- Centres a microplate across its width while four lift rods carry it.
- Datum: lift axis at (0, 0), y across the plate's width; z = 0 at the tops of two support posts; mm.
- Posts: 6 diameter, tapped M3, at y = -36 and -22 on x = 0.
- Rod tops, where the plate rests: z = 5. The plate is 85.48 wide.
- At rest the fork lies in a trough 12 wide and 98 long, with its floor at z = -1. The carrier passes over it at z = 9.
- Rising, it goes through a carrier slot 11 x 96 and a deck opening 94 long in y. Above the deck, the finger on the posts' side passes the magazine's front strap, whose inner face is at y = -46.5; the magazine has 0.3 of play each way.
- A stack of 24 N may bear on the plate; with friction of 0.3 it takes 7 N to slide it.
- Spilled sample and ethanol are possible.
- Two in each product: 400 a year.

The fork has to pass an 11 mm slot and a 94 mm opening, so it is 8 mm wide and 92 mm long. The magazine's strap then clears it by 0.5 mm, or by 0.2 mm when the magazine's play is taken up. It is milled from 6061 aluminium as one channel-shaped profile, with holes drilled in a jig.

The web is 4 mm thick and stays 1 mm under the plate, so the rods alone carry the weight. The fingers stand 86.2 mm apart, 0.36 mm clear of the plate at each side; at the plate's bottom edge the inner fillets leave 0.24 mm. From z = 5.8 they flare by 1.4 mm a side to catch a plate that lies off centre. They end at z = 8.2, 0.8 mm below the passing carrier.

Both posts are on one side, so the far finger overhangs by 66 mm. Sliding the plate with 7 N on the 30 degree flare, with friction of 0.3 there too, presses that finger down with 7.4 N. With the side push added, it bends by 0.27 mm, with about 70 MPa at the countersunk hole. Countersunk M3 screws keep the web's top clear.

The part in FreeCAD (millimetres):

```python
"""Fork."""

import FreeCAD as App
import Part
from FreeCAD import Vector

CLEAR = {3: 3.4, 4: 4.5, 5: 5.5}
FORK_Y = 46
FORK_W = 8
FORK_T = 4
FORK_POSTS = [(0, -36), (0, -22)]
NEST = (128.4, 86.2)


def mirrored(points):
    """The right half of an outline, followed by the left."""
    return points + [(-p[0], *p[1:]) for p in points[::-1]]


def edges_at(shape, y, z):
    """The edges along X at a height z, at y on either side."""
    found = []
    for e in shape.Edges:
        c = e.CenterOfMass
        if abs(c.x) < 1e-4 and abs(abs(c.y) - y) < 1e-4 and abs(c.z - z) < 1e-4:
            found.append(e)
    return found


def sinks(points, level, size, depth):
    """Countersunk holes, at 90 degrees, down from a level."""
    down = Vector(0, 0, -1)
    rim = 1.12 * size
    tools = []
    for x, y in points:
        top = Vector(x, y, level)
        tools.append(Part.makeCylinder(CLEAR[size] / 2, depth, top, down))
        tools.append(Part.makeCone(rim, 0, rim, top, down))
    return tools


y = NEST[1] / 2
corners = mirrored([(FORK_Y, 0), (FORK_Y, 8.2), (y + 1.4, 8.2), (y, 5.8), (y, FORK_T)])
points = [Vector(-FORK_W / 2, *p) for p in corners]
profile = Part.Face(Part.makePolygon(points + points[:1]))
fork = profile.extrude(Vector(FORK_W, 0, 0))
fork = fork.makeFillet(1, edges_at(fork, FORK_Y, 0))
fork = fork.makeFillet(1.6, edges_at(fork, y, FORK_T))
fork = fork.cut(sinks(FORK_POSTS, FORK_T, 3, FORK_T))

result = fork.removeSplitter()
Part.show(result)
```
